When the robot skids round a corner, its wheel tries to pull a 6802 bearing out of the motor housing. Something must hold the bearing's outer ring in.

Origin: the housing's face, on the bearing's axis.
- **Bearing:** 24 mm outside, flush with the face. Its inner ring turns and reaches 17.9 mm across; it must not be touched.
- **Hub:** a turning collar, 17.5 mm across, passes through the middle. The hub's flange turns 3.5 mm in front of the face.
- **Screws:** the motor's four M3 button-head screws, on a 31 mm circle, come through the housing here and can hold this part as well. Their heads are 1.65 mm high.
- **Face:** its nearest edge is 20 mm from the axis.

The pull is 57 N at most. Some road damp gets in. Make 40 a year.

There are only 3.5 mm in front of the face, and the screw heads take 1.65 of them, so the retainer has to be thinner than 1.85 mm. A flat ring of 1.21 mm aluminium sheet leaves 0.64 mm to the turning flange. A printed ring that thin would creep under the screws. 5052 doesn't, and it stands the damp.

The ring is laser-cut, with no bends. Its 21.5 mm bore covers the outermost 1.25 mm of the bearing all round and leaves 2 mm round the hub's collar, so it stays clear of everything that turns.

Four 3.4 mm holes take the motor's own screws, so no others are needed. Each then holds about 14 N of the pull. The outside is 38 mm, which leaves 1.8 mm of metal beyond the holes and stays on the housing's face. Tumbling removes the burr, so the ring lies flat on the bearing.

CAD program (CadQuery, mm):

```python
"""Bearing retainer."""

import cadquery as cq

retainer_d, retainer_bore, retainer_t = 38, 21.5, 1.21  # held by the motor's four screws
motor_circle = 31
clearance_d = {2.2: 2.6, 2.9: 3.4, 3: 3.4, 4: 4.5, 5: 5.5}

retainer = (
    cq.Workplane("XY")
    .circle(retainer_d / 2)
    .circle(retainer_bore / 2)
    .extrude(retainer_t)
    .cut(
        cq.Workplane("XY")
        .polarArray(motor_circle / 2, 45, 360, 4)
        .circle(clearance_d[3] / 2)
        .extrude(retainer_t)
    )
)

result = retainer
```
